- Seals the seam between the metal middle and the plastic top of a servo's case, against splashes and dust.
- Datum: the metal face, z = 0, middle of the case. The plastic edge above stops at z = 0.6 when the screws are tight.
- Outside of the case: 40.8 × 20.2 mm, R1.5 corners. The seal must not hang out before closing.
- Inside stands a plastic plate, 39 × 18.4, R0.7 corners, which backs the seal.
- At the −x end the plate has an opening 5.8 wide, centred. Behind it is a motor's round can, 16 across, with its axis at x = −10.9. The opening ends at z = 8.2; above it the plate's wall goes on to z = 9.7, where the mould's draft has brought its outer face in to x = −19.4. At the +x end the plate is at most 2.4 high.
- It is dropped on by hand, and four corner screws must close it without bending the plastic.
- Surroundings up to 40 °C; the case runs about 30 K warmer.
- 100,000 a year.

Four small screws have to close a seam about 120 mm long, so the seal must be soft and low in force. Silicone does that and stays elastic beside a warm motor. A frame moulded in one piece has no joint to leak, and drops over the plate without stretching.

The section is 0.75 wide and 0.8 high. The hard parts stop at 0.6, so it is always squeezed by 25%, however tight the screws are. It starts 0.15 inside the case's outer face, which gives the rubber somewhere to spread. The edges are rounded by 0.25, which lowers the force at first touch.

At the motor's opening there is no plate behind the frame, and it could be pushed inward. A tab 5.6 wide and 0.6 high fills the opening there, with 0.1 of play at each side. It reaches x = −18.9, where it rests against the can. The wall over the opening stands 0.5 further out than that, so the frame is held 0.6 toward −x on its way down, and slid back once the tab is below the wall. The plate's low +x end leaves room for this. Being no higher than the closed gap, the tab adds nothing to the screws' load.

The part in OpenSCAD (millimetres):

```openscad
// Deck seal: the deck is the plastic plate inside it. z = 0 is at half the seal's height, 0.3 above the metal face when the case is closed.

$fn = 96;
eps = 0.01;

CASE_L = 40.8;
CASE_W = 20.2;
CASE_R = 1.5;
MOTOR_X = -10.9;
DECK_W = 18.4;
DECK_R = 0.7;
WINDOW_W = 5.8;
// the frame is squeezed by 25% when the hard parts stop, SEAM_GAP apart
SEAL_W = 0.75;
SEAL_H = 0.8;
SEAL_R = 0.25;
SEAM_GAP = 0.6;
SEAL_INSET = (CASE_W - DECK_W) / 2;  // from the case's outer face to the deck's edge, which stands inside the frame
SEAL_TAB_PLAY = 0.1;
MOTOR_D = 16;

module at_corners(x, y) {
    for (sx = [-1, 1], sy = [-1, 1])
        translate([sx * x, sy * y, 0]) children();
}

// The frame's outside, with rounded top and bottom edges
module seal_body() {
    inset = SEAL_INSET - SEAL_W;
    r = max(CASE_R - inset, 0.5);
    hull()
        at_corners(CASE_L / 2 - inset - r, CASE_W / 2 - inset - r)
            rotate_extrude()
                hull() {
                    translate([0, -SEAL_H / 2]) square([r - SEAL_R, SEAL_H]);
                    intersection() {
                        for (s = [-1, 1])
                            translate([r - SEAL_R, s * (SEAL_H / 2 - SEAL_R)]) circle(SEAL_R);
                        translate([0, -SEAL_H]) square([2 * r, 2 * SEAL_H]);
                    }
                }
}

// Half the opening's section, from its middle to the wall at x, flared at the top and bottom
module opening_section(x) {
    step = 360 / $fn;
    z = SEAL_H / 2 - SEAL_R;
    polygon(concat(
        [[0, -SEAL_H / 2 - eps], [x + SEAL_R, -SEAL_H / 2 - eps]],
        [for (a = [-90:step:0]) [x + SEAL_R * (1 - cos(a)), -z + SEAL_R * sin(a)]],
        [for (a = [0:step:90]) [x + SEAL_R * (1 - cos(a)), z + SEAL_R * sin(a)]],
        [[x + SEAL_R, SEAL_H / 2 + eps], [0, SEAL_H / 2 + eps]]
    ));
}

module full_section(x) {
    opening_section(x);
    mirror([1, 0]) opening_section(x);
}

module seal_opening() {
    x = CASE_L / 2 - SEAL_INSET;
    y = CASE_W / 2 - SEAL_INSET;
    rotate([90, 0, 0])
        linear_extrude(2 * (y - DECK_R), center = true) full_section(x);
    rotate([90, 0, 90])
        linear_extrude(2 * (x - DECK_R), center = true) full_section(y);
    at_corners(x - DECK_R, y - DECK_R)
        rotate_extrude() opening_section(DECK_R);
}

// The plain frame, without the tab
module base_seal() {
    difference() {
        seal_body();
        seal_opening();
    }
}

// The frame with its tab, which fills the deck's opening and backs the frame against the motor's can
module deck_seal() {
    start = (SEAL_INSET - SEAL_W / 2) - CASE_L / 2;
    end = MOTOR_X - MOTOR_D / 2;
    tab_w = WINDOW_W - 2 * SEAL_TAB_PLAY;
    union() {
        base_seal();
        translate([start, -tab_w / 2, -SEAM_GAP / 2])
            cube([end - start, tab_w, SEAM_GAP]);
    }
}

deck_seal();
```
